- Foot of a palletizing arm; holds its turning axis upright on an oily, dusty shop floor. Datum: that axis at floor level, X forward, Z up. Floor area within 550 × 400 mm.
- Reducer disc: 135 mm, face at Z 34, six M14 screws from below at (±30, ±40), (0, ±43). Its old grease must drain outside.
- Turret: underside Z 140, outer radius 157; recess of radius 151.5 up to Z 144. Keep dust out.
- Cable chain: radius 102 to 138, on a floor at Z 32; end link at 163°, two M5 from below at radius 109, 8 mm to each side.
- Chain guide: 150.5 mm bore, seat Z 33, four M5 on 170 mm.
- Two M6 posts: radius 113, 252° and 285°, Z 37.
- Stop pin: 20 mm, pressed 34 deep at X -181, top Z 114; 14 kN acts 40 mm above.
- Connector plate: 130 × 88 mm at X -267, Z 58; four M4 at ±59, ±38. Cables pass inward.
- Setting pin: 6 mm, radius 173, 90°, Z 138.
- 300 a year.

Weight is welcome here and the shape is a hollow drum with a tunnel, so I sand-cast it in grey iron with one core for the tunnel. The drum wall is about 14 mm at the floor and 9 mm near the top, as draft leaves it. A lip of 150 mm radius rises to Z 142 inside the turret's recess, so dust meets a step instead of a straight gap.

Four feet with 9 mm gussets carry 18 mm anchor holes on a 264 mm square, and 10 mm dowel holes farther out. Under the reducer the floor is 18 mm thick, with the seats of the screw heads 16 mm above the ground.

The stop pin's socket hangs into the tunnel as a boss. At 14 kN its edge pressure is 14,000/(20 × 34) + 6 × 798,000/(20 × 34²) = 228 MPa, which grey iron bears in compression. Old grease runs from a 40 mm sump through a drilled gallery to a plug at the front.

CAD program (FreeCAD, mm):

```python
"""Base."""

import math

import FreeCAD as App
import Part
from FreeCAD import Vector

DRAFT, STOCK = 1.5, 3
LEAD = 0.6
PITCH = {3: 0.5, 4: 0.7, 5: 0.8, 6: 1, 8: 1.25, 10: 1.5, 12: 1.75, 14: 2, 16: 1.5, 20: 1.5, 25: 1.5}
CLEARANCE = {3: 3.4, 4: 4.5, 5: 5.5, 6: 6.6, 8: 9, 10: 11, 14: 15.5}
COUNTERBORE = {4: 7.5, 5: 10, 6: 11, 8: 14, 10: 17.5}
DRILL_POINT = 140
RV40E_CARRIER_D, RV40E_CARRIER_SPOTS, RV40E_PILOT = 135, ((30, 40), (0, 43)), 5
ZERO_PIN = 6


def polar(radius, angle, about=(0, 0)):
    return about[0] + radius * math.cos(math.radians(angle)), about[1] + radius * math.sin(math.radians(angle))


def ring(pcd, count, start=0, about=(0, 0)):
    """Spots evenly spaced on a circle."""
    return [polar(pcd / 2, start + 360 * k / count, about) for k in range(count)]


def corners(x, y, about=(0, 0)):
    return [(about[0] + i * x, about[1] + j * y) for i, j in ((1, 1), (-1, 1), (-1, -1), (1, -1))]


def carrier_spots(spots, about=(0, 0)):
    """The two groups of three screws in a reducer's carrier."""
    outer, middle = spots
    return corners(*outer, about) + [(about[0], about[1] + side * middle[1]) for side in (1, -1)]


def belt(circles, level=0):
    """A closed outline laid anticlockwise round circles (x, y, radius) of one size."""
    following = circles[1:] + circles[:1]
    facings = [math.degrees(math.atan2(y1 - y0, x1 - x0)) - 90 for (x0, y0, _), (x1, y1, _) in zip(circles, following)]
    edges = []
    for k, (x, y, r) in enumerate(circles):
        start, turn = facings[k - 1], (facings[k] - facings[k - 1]) % 360
        edges.append(Part.makeCircle(r, Vector(x, y, level), Vector(0, 0, 1), start, start + turn))
        run = [Vector(*polar(r, facings[k], centre), level) for centre in ((x, y), following[k][:2])]
        edges.append(Part.LineSegment(*run).toShape())
    return Part.Wire(edges)


def oblong(x0, y0, x1, y1, radius):
    return [(x, y, radius) for x, y in corners((x1 - x0) / 2 - radius, (y1 - y0) / 2 - radius, ((x0 + x1) / 2, (y0 + y1) / 2))]


def swung(spots, angle, about=(0, 0)):
    """Spots turned by an angle and set at about."""
    return [polar(y, angle + 90, polar(x, angle, about)) for x, y in spots]


def disc(radius, at=(0, 0)):
    return [(*at, radius)]


def drafted(circles, root, tip, edge=0, draft=DRAFT):
    """A prism that narrows from the level root to the level tip, where its edge is rounded: a boss or, taken away, a pocket."""
    height = abs(tip - root)
    inset = height * math.tan(math.radians(draft))
    if len(circles) == 1:
        x, y, r = circles[0]
        prism = Part.makeCone(r, r - inset, height, Vector(x, y, root), Vector(0, 0, 1 if tip > root else -1))
    else:
        narrowed = [(x, y, r - inset) for x, y, r in circles]
        prism = Part.makeLoft([belt(circles, root), belt(narrowed, tip)], True, True)
    if edge:
        prism = prism.makeFillet(edge, [e for e in prism.Edges if abs(e.CenterOfMass.z - tip) < 1e-4])
    return prism


def slab(circles, back, parting, front, edge=0, draft=DRAFT):
    """A plate with draft both ways from its parting."""
    return [drafted(circles, parting, level, edge, draft) for level in (back, front)]


def turned(points):
    """A solid of revolution from (radius, height) points."""
    outline = [Vector(r, 0, z) for r, z in points]
    section = Part.Face(Part.makePolygon(outline + outline[:1]))
    return section.revolve(Vector(0, 0, 0), Vector(0, 0, 1), 360)


def along_x(circles, start, end):
    """A straight prism along X from an outline in Y and Z."""
    prism = Part.Face(belt(circles)).extrude(Vector(0, 0, end - start))
    prism.Placement = App.Placement(Vector(start, 0, 0), App.Rotation(Vector(1, 1, 1), 120))
    return prism


WAYS = {"+X": (1, 0, 0), "-X": (-1, 0, 0), "+Y": (0, 1, 0), "-Y": (0, -1, 0), "+Z": (0, 0, 1), "-Z": (0, 0, -1)}


def point(way, level, spot):
    k = "XYZ".index(way[1])
    return Vector(*spot[:k], level, *spot[k:])


def placed(tool, way, level, spots):
    """Copies of a tool, which has its face at z = 0, set at the spots."""
    turn = App.Rotation(Vector(0, 0, 1), Vector(*WAYS[way]))
    return [tool.transformed(App.Placement(point(way, level, spot), turn).toMatrix()) for spot in spots]


def drill_tip(radius):
    return radius / math.tan(math.radians(DRILL_POINT / 2))


def bore(way, level, spots, d, depth, lead=0, over=0, inner=0):
    r, inner = d / 2, inner / 2
    mouth = [(r, -lead), (r + lead, 0), (inner, 0)] if lead else [(r, over), (inner, over)]
    return placed(turned([(inner, -depth), (r, -depth), *mouth]), way, level, spots)


def hole(way, level, spots, d, depth, blind=False):
    r = d / 2
    return placed(turned([(0, -depth - drill_tip(r) * blind), (r, -depth), (r, 0), (0, 0)]), way, level, spots)


def tapped(way, level, spots, d, depth):
    r = d / 2
    core = r - PITCH[d] / 2
    drilled = depth + 2 * PITCH[d]  # how deep the tap drill's full diameter goes
    tool = turned([(0, -drilled - drill_tip(core)), (core, -drilled), (core, -depth), (r, -depth), (r, 0), (0, 0)])
    return placed(tool, way, level, spots)


def facing(way, level, spots, d, inner=0, over=STOCK + 2):
    return bore(way, level, spots, d, 0, 0, over, inner)


DRUM_RADIUS, DRUM_BORE, DRUM_FOOT, DRUM_TOP, BASE_PARTING = 157, 144, 18, 138, 22
BASE_FLOOR, J1_CARRIER, J1_BOSS, J1_HEAD_SEAT = 32, 34, 78, 16
LIP_RADIUS, LIP_TOP = 150, 142  # the drum's lip stands up inside the turret's skirt and keeps dust out of the gap
FOOT_REACH, FOOT_FLAT, FOOT_HEIGHT, GUSSET_HEIGHT, GUSSET = 170, 115, 26, 62, 9
ANCHOR, ANCHOR_D, FOOT_DOWEL, FOOT_DOWEL_D = 132, 18, 157, 10
BOX_END, BOX_HALF, BOX_BOTTOM, BOX_TOP, BOX_WALL = -287, 75, 4, 112, 10
BOX_MIDDLE = (BOX_BOTTOM + BOX_TOP) / 2
PLATE_RECESS, PLATE_HALF, PLATE_SCREWS, LEDGE_HALF, LEDGE = 20, (65, 44), (59, 38), (55, 35), 14
J1_STOP, J1_STOP_SEAT, J1_STOP_BOSS, STOP_PIN_D, STOP_SOCKET = (-181, 0), 114, 24, 20, 34
STOP_BOSS_BOTTOM = J1_STOP_SEAT - STOP_SOCKET - 10
J1_ZERO_RADIUS, J1_ZERO_ANGLE = 173, 90  # the hole in the turret's lug stands over the one in the drum's rib
SUMP_D, GALLERY_D, GALLERY_LEVEL, DRAIN_PLUG = 40, 10.2, 24, 12  # they lead the reducer's old grease out at the drum's front
CHAIN_TRACK = 120
CHAIN_END_ANGLE = 163
CHAIN_SCREW_SEAT = 6
CHAIN_END_SCREWS = [(-11, -8), (-11, 8)]
CHAIN_SCREWS = swung(CHAIN_END_SCREWS, CHAIN_END_ANGLE, polar(CHAIN_TRACK, CHAIN_END_ANGLE))
GUIDE_RADIUS, GUIDE_SEAT, GUIDE_SPIGOT, GUIDE_SCREWS = 100, 33, 150, ring(170, 4, 45)  # the ring that keeps the chain off the turning reducer
SHELF_RADIUS, POST_ANGLES, POST_SEAT = 113, (252, 285), 37  # the shelf for the chain's upper run stands where neither its bend nor the leads' loop comes
SHELF_POSTS = [polar(SHELF_RADIUS, angle) for angle in POST_ANGLES]
TUNNEL_MOUTH = (-60, 42)  # its two sides; the near one lets the leads' service loop out
BASE_SOLES = facing("-Z", 0, corners(ANCHOR, ANCHOR), 130)
BASE_HEAD_SEAT = facing("-Z", J1_HEAD_SEAT, [(0, 0)], 128)
BASE_ANCHORS = hole("-Z", 0, corners(ANCHOR, ANCHOR), ANCHOR_D, FOOT_HEIGHT)
BASE_DOWELS = hole("-Z", 0, corners(FOOT_DOWEL, FOOT_DOWEL), FOOT_DOWEL_D, FOOT_HEIGHT)
BASE_CARRIER_HOLES = hole("-Z", J1_HEAD_SEAT, carrier_spots(RV40E_CARRIER_SPOTS), CLEARANCE[14], J1_CARRIER - J1_HEAD_SEAT + STOCK)
BASE_CHAIN_SEATS = bore("-Z", DRUM_FOOT, CHAIN_SCREWS, COUNTERBORE[5], BASE_FLOOR - CHAIN_SCREW_SEAT - DRUM_FOOT, over=1)
BASE_CHAIN_HOLES = hole("-Z", BASE_FLOOR - CHAIN_SCREW_SEAT, CHAIN_SCREWS, CLEARANCE[5], CHAIN_SCREW_SEAT)
BASE_RIM = facing("+Z", LIP_TOP, [(0, 0)], 2 * DRUM_RADIUS + 26, 2 * DRUM_BORE - 28)
BASE_RIM_STEP = bore("+Z", LIP_TOP, [(0, 0)], 2 * LIP_RADIUS + 40, LIP_TOP - DRUM_TOP, inner=2 * LIP_RADIUS)
ZERO_SPOTS = [polar(J1_ZERO_RADIUS, J1_ZERO_ANGLE)]
BASE_ZERO_FACE = facing("+Z", DRUM_TOP, ZERO_SPOTS, 32)
BASE_ZERO_HOLE = hole("+Z", DRUM_TOP, ZERO_SPOTS, ZERO_PIN, 14, True)
BASE_SUMP = bore("+Z", J1_CARRIER, [(0, 0)], SUMP_D, J1_CARRIER - GALLERY_LEVEL + 2)
BASE_GALLERY = hole("+X", DRUM_RADIUS + 1, [(0, GALLERY_LEVEL)], GALLERY_D, DRUM_RADIUS + 3 - SUMP_D / 2, True)
BASE_DRAIN_TAP = tapped("+X", DRUM_RADIUS + 1, [(0, GALLERY_LEVEL)], DRAIN_PLUG, 18)
BOSS_LEVEL = J1_CARRIER + RV40E_PILOT
BASE_BOSS_FACE = facing("+Z", BOSS_LEVEL, [(0, 0)], 2 * J1_BOSS + 6, RV40E_CARRIER_D - 12)
BASE_PILOT = bore("+Z", BOSS_LEVEL, [(0, 0)], RV40E_CARRIER_D, RV40E_PILOT, LEAD)
BASE_GUIDE_SEAT = bore("+Z", BOSS_LEVEL, [(0, 0)], 2 * GUIDE_RADIUS + 4, BOSS_LEVEL - GUIDE_SEAT, over=1, inner=GUIDE_SPIGOT)
BASE_GUIDE_TAPS = tapped("+Z", GUIDE_SEAT, GUIDE_SCREWS, 5, 9.5)
BASE_POST_SEATS = facing("+Z", POST_SEAT, SHELF_POSTS, 22)
BASE_POST_TAPS = tapped("+Z", POST_SEAT, SHELF_POSTS, 6, 12)
BASE_ANCHOR_SEATS = facing("+Z", FOOT_HEIGHT - 2, corners(ANCHOR, ANCHOR), 36, over=3)
BASE_STOP_SEAT = facing("+Z", J1_STOP_SEAT, [J1_STOP], 2 * J1_STOP_BOSS - 2)
BASE_STOP_SOCKET = hole("+Z", J1_STOP_SEAT, [J1_STOP], STOP_PIN_D, STOP_SOCKET + 1, True)
BASE_RECESS = [along_x(oblong(-PLATE_HALF[0] - 1, BOX_MIDDLE - PLATE_HALF[1] - 1, PLATE_HALF[0] + 1, BOX_MIDDLE + PLATE_HALF[1] + 1, 7),
                       BOX_END - 1, BOX_END + PLATE_RECESS)]
BASE_PLATE_TAPS = tapped("-X", BOX_END + PLATE_RECESS, corners(*PLATE_SCREWS, (0, BOX_MIDDLE)), 4, 9)


def base_foot():
    """One foot with its two gussets, pointing along X."""
    half, root = (FOOT_REACH - FOOT_FLAT) / math.sqrt(2), DRUM_BORE + 2
    shoulder, tip = (FOOT_REACH + FOOT_FLAT) / math.sqrt(2), FOOT_REACH * math.sqrt(2)
    pieces = slab([(root - 2, -half + 4, 4), (shoulder - 2, -half + 4, 4), (tip - 5, 0, 4), (shoulder - 2, half - 4, 4), (root - 2, half - 4, 4)],
                  -STOCK, BASE_PARTING, FOOT_HEIGHT, 2)
    # the gussets slope down from the drum to the foot's shoulder
    slope = (GUSSET_HEIGHT - FOOT_HEIGHT) / (shoulder - 4 - DRUM_RADIUS + 6)
    inner, outer = root - 10, shoulder
    inner_top, outer_top = [FOOT_HEIGHT + slope * (shoulder - 4 - x) for x in (inner, outer)]
    profile = [Vector(x, -half, z) for x, z in ((inner, 0), (outer, 0), (outer, outer_top), (inner, inner_top), (inner, 0))]
    wedge = Part.Face(Part.makePolygon(profile)).extrude(Vector(0, 2 * half, 0))
    for side in (1, -1):
        middle = side * (half - 1 - GUSSET / 2)
        gusset = drafted(oblong(root - 4, middle - GUSSET / 2, shoulder - 2, middle + GUSSET / 2, 3), BASE_PARTING, GUSSET_HEIGHT + 8)
        pieces.append(gusset.common(wedge))
    return pieces[0].multiFuse(pieces[1:]).removeSplitter()


def base_outside():
    # drum, connector box, the boss of the J1 stop, and the ribs for the zero hole and the grease gallery
    base = drafted(disc(DRUM_RADIUS), BASE_PARTING, LIP_TOP + STOCK, 2, 1.2)
    pieces = [Part.makeCone(DRUM_RADIUS - 30, DRUM_RADIUS, BASE_PARTING - DRUM_FOOT, Vector(0, 0, DRUM_FOOT))]
    pieces += slab(oblong(BOX_END, -BOX_HALF, -DRUM_BORE + 22, BOX_HALF, 6), BOX_BOTTOM, BASE_PARTING, BOX_TOP, 3, 1.2)
    pieces.append(drafted(disc(J1_STOP_BOSS - 3, J1_STOP), BOX_TOP - 2, J1_STOP_SEAT + STOCK, 2))
    pieces.append(drafted([(*polar(radius, J1_ZERO_ANGLE), 11) for radius in (DRUM_BORE, J1_ZERO_RADIUS)], BASE_PARTING, DRUM_TOP + STOCK, 2, 1.2))
    pieces += slab(oblong(40, -12, DRUM_RADIUS + 1, 12, 3), J1_HEAD_SEAT - 2, BASE_PARTING, BASE_FLOOR + 3, 2)
    foot = base_foot()
    pieces += [foot.rotated(Vector(0, 0, 0), Vector(0, 0, 1), angle) for angle in (45, 135, 225, 315)]
    base = base.multiFuse(pieces).removeSplitter()
    # the open top, with the boss that takes the J1 carrier, the step round it for the chain's guide, and the bosses for the shelf's posts
    base = base.cut(drafted(disc(DRUM_BORE + 1.5), LIP_TOP + STOCK + 1, BASE_FLOOR, 4, 1.2))
    step, top = GUIDE_SEAT + STOCK, J1_CARRIER + RV40E_PILOT + STOCK
    section = [(GUIDE_RADIUS + 0.5, BASE_FLOOR - 1), (GUIDE_RADIUS, step), (J1_BOSS + 1, step), (J1_BOSS, top)]
    boss = turned([(0, BASE_FLOOR - 1), *section, (0, top)])
    boss = boss.makeFillet(2, [e for e in boss.Edges if isinstance(e.Curve, Part.Circle) and e.CenterOfMass.z > step - 0.1])
    posts = [drafted(disc(9, spot), BASE_FLOOR - 1, POST_SEAT + STOCK, 2, 8) for spot in SHELF_POSTS]
    base = base.multiFuse([boss, *posts]).removeSplitter()
    base = base.cut(drafted(disc(RV40E_CARRIER_D / 2 - STOCK), J1_CARRIER + RV40E_PILOT + STOCK + 1, J1_CARRIER + STOCK, 2))
    return base.fuse(drafted(disc(62), DRUM_FOOT + 1, J1_HEAD_SEAT - STOCK, 2, 8)).removeSplitter()


def base_core():
    """The tunnel from the connector plate into the drum, with a print at each end. The socket of the J1 stop hangs into it."""
    ledge = BOX_END + PLATE_RECESS

    def section(half_y, half_z, radius):
        return oblong(-half_y, BOX_MIDDLE - half_z, half_y, BOX_MIDDLE + half_z, radius)

    core = along_x(section(PLATE_HALF[0] - 2, PLATE_HALF[1] - 2, 7), BOX_END - 40, ledge - STOCK)
    pieces = [along_x(section(*LEDGE_HALF, 8), ledge - STOCK, ledge + LEDGE),
              along_x(section(BOX_HALF - BOX_WALL - 1, (BOX_TOP - BOX_BOTTOM) / 2 - BOX_WALL, 8), ledge + LEDGE, -DRUM_RADIUS - 4)]
    # the mouth's rounded corners lie in the tunnel and in the drum's open top
    pieces.append(drafted(oblong(-DRUM_RADIUS - 12, TUNNEL_MOUTH[0], -DRUM_BORE + 28, TUNNEL_MOUTH[1], 7), BASE_FLOOR, BOX_TOP - BOX_WALL - 12, 5))
    core = core.multiFuse(pieces).removeSplitter()
    socket = drafted(oblong(J1_STOP[0] - J1_STOP_BOSS, -J1_STOP_BOSS, 4 - DRUM_BORE, J1_STOP_BOSS, 12), BOX_TOP, STOP_BOSS_BOTTOM, 4)
    return core.cut(socket)


base = base_outside().cut(base_core()).removeSplitter()
# each set-up's features are cut together
for tools in (
    BASE_SOLES + BASE_HEAD_SEAT + BASE_ANCHORS + BASE_DOWELS + BASE_CARRIER_HOLES + BASE_CHAIN_SEATS + BASE_CHAIN_HOLES,
    BASE_RIM + BASE_RIM_STEP + BASE_ZERO_FACE + BASE_ZERO_HOLE + BASE_BOSS_FACE + BASE_PILOT + BASE_SUMP + BASE_ANCHOR_SEATS
    + BASE_STOP_SEAT + BASE_STOP_SOCKET,
    BASE_GUIDE_SEAT + BASE_GUIDE_TAPS + BASE_POST_SEATS + BASE_POST_TAPS,
    BASE_RECESS + BASE_PLATE_TAPS,
    BASE_GALLERY + BASE_DRAIN_TAP,
):
    base = base.cut(tools).removeSplitter()

result = base
Part.show(result)
```
